For 100,000 toy rovers a year we need the last gear of the drive, fixed on the rear axle and turned at 2.7:1 by a 10-tooth pinion of module 0.4, 20° and +0.4 profile shift, at 7.4 mm centres. The axle has a knurled seat of 1.8 mm diameter, 4.2 mm long, that ends at a 2.4 mm collar; measured from that collar, the pinion's teeth lie between 2.3 and 4.8 mm, a fixed plastic boss that limits the axle's end float stands at 4.6 mm, and a neighbouring wheel turns between 0.8 and 2.3 mm with its tips only 1.96 mm from the axle's axis. The gear passes on up to 2.4 mN m and must not slip.

A 10-tooth pinion at 2.7:1 asks for 27 teeth, and 37 teeth of module 0.4 fit the 7.4 mm centres exactly. The wheel takes a shift of -0.4 to match the pinion.

It is moulded in acetal, which with a trace of grease runs well against the pinion and against the boss. The teeth carry 2.4 / 5.4 = 0.44 N, so a 1.5 mm face is enough. It lies from 3.0 to 4.5 mm, within the pinion's length, and leaves 0.1 mm to the boss.

A hub fills the 3.0 mm back to the collar, so the gear is simply pressed home. The neighbouring wheel sets the hub's size: at 3.4 mm diameter, with slight draft, it clears those tips by a little over 0.2 mm and keeps a wall of 0.8 mm. The bore is 1.75 mm, 0.05 mm under the seat. The knurl bites into it over almost the whole length, which stops the gear from slipping.

The part in CadQuery (millimetres):

```python
"""Output gear. Its hub is pressed up to the axle's collar, which lies at z = -3; the teeth begin at z = 0. That collar and the middle of its face set the float of the rear axle."""

import cadquery as cq
from math import acos, cos, pi, radians, sin, tan

AXLE_SEAT_D = 1.8
MODULE, PRESSURE_ANGLE = 0.4, 20
OUTPUT_TEETH = 27
TOOTH_FORMS = {OUTPUT_TEETH: (-0.4, 1.05, 1.15)}
BACKLASH = 0.18  # in modules, off the wheels' teeth
FACE = 1.5
OUTPUT_HUB_D = 3.4
OUTPUT_HUB = 3
KNURL_FIT = 0.05


def turned(profile):
    """A profile (radius, height), revolved about an upright axis."""
    return cq.Workplane("XZ").polyline(profile).close().revolve(360, (0, 0), (0, 1))


def post(d, tip, root, draft):
    """A round post with diameter d at its tip, which widens toward its root."""
    return turned([(0, tip), (d / 2, tip), (d / 2 + abs(root - tip) * tan(radians(draft)), root), (0, root)])


def bore(d, mouth, floor, lead=0.2):
    """A straight hole with a lead-in."""
    inward = lead if floor > mouth else -lead
    return turned([(0, mouth), (d / 2 + lead, mouth), (d / 2, mouth + inward), (d / 2, floor), (0, floor)])


def half_tooth(teeth, radius):
    """The angle from the middle of an involute tooth to its flank. The pinions are shifted out against undercut."""
    shift, pressure = TOOTH_FORMS[teeth][0], radians(PRESSURE_ANGLE)
    there = acos(min(1, MODULE * teeth / 2 * cos(pressure) / radius))
    return (pi / 2 + 2 * shift * tan(pressure) - BACKLASH * (shift < 0)) / teeth + tan(pressure) - pressure - tan(there) + there


def gear_outline(teeth, z):
    pitch, (shift, addendum, dedendum) = MODULE * teeth / 2, TOOTH_FORMS[teeth]
    tip, root = pitch + MODULE * (shift + addendum), pitch + MODULE * (shift - dedendum)
    base = pitch * cos(radians(PRESSURE_ANGLE))
    middle = (base + tip) / 2

    def at(r, flank, k):
        angle = 2 * pi * k / teeth + flank * half_tooth(teeth, r)
        return r * cos(angle), r * sin(angle)

    outline = cq.Workplane("XY", origin=(0, 0, z)).moveTo(*at(root, -1, 0))
    for k in range(teeth):
        if k:
            outline = outline.lineTo(*at(root, -1, k))
        outline = (
            outline.lineTo(*at(base, -1, k))
            .threePointArc(at(middle, -1, k), at(tip, -1, k))
            .lineTo(*at(tip, 1, k))
            .threePointArc(at(middle, 1, k), at(base, 1, k))
            .lineTo(*at(root, 1, k))
        )
    return outline.close()


result = (
    gear_outline(OUTPUT_TEETH, 0)
    .extrude(FACE)
    .union(post(OUTPUT_HUB_D, -OUTPUT_HUB, 0, 0.6))
    .cut(bore(AXLE_SEAT_D - KNURL_FIT, -OUTPUT_HUB, FACE, 0.1))
)
```
